A crane's boom is a tapered box of two folded 5 mm steel channels. They meet in a welded seam along the middle of the top and of the bottom. Your part lies inside, behind that seam, one at the top and one at the bottom; it backs the weld and strengthens the boom's root.

Distances are from the boom's rear pivot. The box starts at 320 mm, where it is 96 mm deep, and narrows to 68 mm near 1920. It is 56 mm wide outside; inside, the flat between the bends is 30 mm wide. Outer cheeks stop abruptly at 540 mm. The load, 2.94 kN, acts across the boom at 1960 mm.

Quantity: 240 a year.

At 540 mm, where the cheeks stop, the boom bends with 2.94 × 1.42 = 4.2 kNm, and the bare box would see about 144 MPa right beside a weld. Steel is worth most near the top and bottom, where this bar lies anyway. Two bars of 26 × 10 mm bring the stress down to 95 MPa.

26 mm fits the 30 mm flat without riding up on the bends. The bar starts at the box's end and runs 1030 mm, to 1350. There the moment has dropped to 1.8 kNm and the box manages alone. Over the last 100 mm the bar narrows from 26 to 10 mm, so that its stiffness fades out and doesn't make a new hard spot.

It is S355, laser-cut flat from 10 mm plate, taper included.

The model, in CadQuery:

```python
"""Backing bar. Backs the boom's seam, and lowers the stress at the cheeks' ends from 144 to 95 MPa at rated load.

x = 0 is the bar's wide end, 320 mm from the boom's rear pivot; the face at z = 0 lies against the box's wall.
"""

import cadquery as cq

BOOM_START = 320
BACKING_W, BACKING_T, BACKING_END, BACKING_TAPER = 26, 10, 1350, 100  # inside both flanges

BACKING_L = BACKING_END - BOOM_START


def backing_bar_outline():
    half = [(0, BACKING_W / 2), (BACKING_L - BACKING_TAPER, BACKING_W / 2), (BACKING_L, BACKING_T / 2)]
    return [(x, -y) for x, y in half] + half[::-1]


outline = backing_bar_outline()
t = BACKING_T

result = cq.Workplane("XY").polyline(outline).close().extrude(t)
```
